- Protects the upper edge of a plastic cover behind a prosthetic knee. When the knee nears 120° of bend, an unusually wide thigh socket can touch that edge.
- Datum: the line where the cover's sloping top edge meets its flat back. The two faces enclose 124° of cover.
- The top edge is 2.7 mm wide, as the cover's wall is 2.2 mm thick. The back is flat for 24 mm across and more than 10 mm down.
- It isn't the knee's stop: metal faces end the bend. Contact is brief and rare.
- Sweat, rain, −10 to 40 °C, rubbing by trousers.
- One per leg, 1,000 legs a year.

A soft guard has to cover the edge itself and still have enough area to stay on, because an edge 2.7 mm wide is a poor seat for glue. I give it an angle section: one leg lies over the top edge and the other runs 9 mm down the back, where most of the bond is.

The top leg is 3 mm thick, since it takes the touch. The back leg is 2.2 mm at its lower end, to add little depth under the trousers, and thickens evenly to 3.7 mm at the datum. The outermost corner, just above, stands 3.9 mm off the plane of the back. A width of 18 mm stays on the flat of the back.

Nitrile rubber gives way under the socket and stands sweat. The section is constant and all its faces are flat, so straight cuts from solid rubber make it. A mould for a piece this simple isn't worth having at 1,000 a year.

The model, in FreeCAD:

```python
"""Flexion bumper.

The origin is on the knee's axis, with x to the rear and z up the shin; the brief's datum line lies along y at x = 52.8, z = -93.8.
"""

import FreeCAD as App
import Part
from FreeCAD import Vector

BACK_X = 39
WALL = 2.2
REAR_FACETS = [[(0, 31.6, -18), (BACK_X, 30.4, -18), (BACK_X, 28.7, -100)], [(BACK_X, 28.7, -100), (0, 30, -100), (0, 21, -156)],
               [(56, 0, -77), (56, 9, -77), (50, 0, -108)], [(50, 0, -108), (50, 9, -108), (37.5, 0, -146)],
               [(56, 13, -77), (50, 15, -108), (42.5, 29, -77)], [(50, 15, -108), (37.5, 10, -146), (40.5, 27.5, -108)],
               [(37.5, 0, -147), (37.5, 9, -147), (20, 0, -149)]]
REAR_EDGE = [(24.5, -1), (33, -11), (36, -45), (44, -68), (47, -88), (59, -100)]
STOP_W, STOP_T, STOP_LEG = 18, 3, 9  # flexion bumper: it guards the rear cover's edge against wider sockets


def flexion_bumper_view():
    """An angle section that lies on the rear cover's top edge and down its back."""
    top, _, bottom = [Vector(*p) for p in REAR_FACETS[2]]
    start, end = [Vector(x, 0, z) for x, z in REAR_EDGE[-2:]]
    down, edge = (bottom - top).normalize(), (end - start).normalize()
    out, up = Vector(-down.z, 0, down.x), Vector(-edge.z, 0, edge.x)
    corner = top + down * ((start - top).dot(up) / down.dot(up))
    inner, outer = corner - edge * (WALL / edge.dot(out)), corner + edge * (WALL / edge.dot(out))
    return [corner, corner + down * STOP_LEG, corner + down * STOP_LEG + out * WALL, outer + up * STOP_T, inner + up * STOP_T, inner]


points = flexion_bumper_view()
face = Part.Face(Part.makePolygon(points + [points[0]]))
face.translate(Vector(0, -STOP_W / 2, 0))
bumper = face.extrude(Vector(0, STOP_W, 0))

result = bumper
Part.show(result)
```
